Two levelling feet support the base of a hot table at mid-length. Each has an M24 x 3 stem, and we need the threaded seat that holds it in the frame.

The seat goes into the underside of a mild steel square tube, 50.8 x 3 mm with 5 mm outer corner radii. You may open a hole in the lower wall. The foot's axis is on the tube's centreline, 24.2 mm from the end where the tube meets a rail.

Take the tube's underside as zero. The stem's top normally stands at +35 mm and travels 12 mm up and down from there. The tube's upper wall begins at +47.8 mm. A lock nut is tightened against the seat from below.

If both feet are screwed down too far, they alone carry the loaded table: 1,250 kg x 9.81 / 2 = 6.1 kN upward on each. Yearly need: 40.

A 3 mm tube wall would hold a single turn of an M24 x 3 thread, so the thread needs a body of its own inside the tube. I turn it from S235 bar, which welds readily to the frame, and tap it right through.

The body is 35 mm in diameter and reaches 36 mm into the tube. With the 2 mm collar below, the thread is 38 mm long. When the foot is screwed fully down, its top is at +23 mm, and 25 mm of thread is still engaged, just over one diameter. Above the body 11.8 mm stays free, into which the stem rises.

The collar is 40 mm across, so it sits on the 40.8 mm flat of the tube. It passes the load into the wall by bearing: 6,100 N over the 267 mm² outside a 35.5 mm hole is 23 MPa. The weld only has to hold the boss in place and stop it from turning. Its lower face is the seat for the lock nut. A 1 mm chamfer at the top leads the body into the hole.

CAD program (CadQuery, mm):

```python
"""Foot boss."""

import cadquery as cq

FOOT_THREAD = 24
BOSS_D = 35
BOSS_H = 36
BOSS_COLLAR = (40, 2)
BOSS_CHAMFER = 1

result = (
    cq.Workplane("XY")
    .circle(BOSS_D / 2)
    .extrude(BOSS_H)
    .faces(">Z")
    .edges()
    .chamfer(BOSS_CHAMFER)
    .faces("<Z")
    .workplane()
    .circle(BOSS_COLLAR[0] / 2)
    .extrude(BOSS_COLLAR[1])
    .faces(">Z")
    .workplane()
    .hole(FOOT_THREAD)
)
```
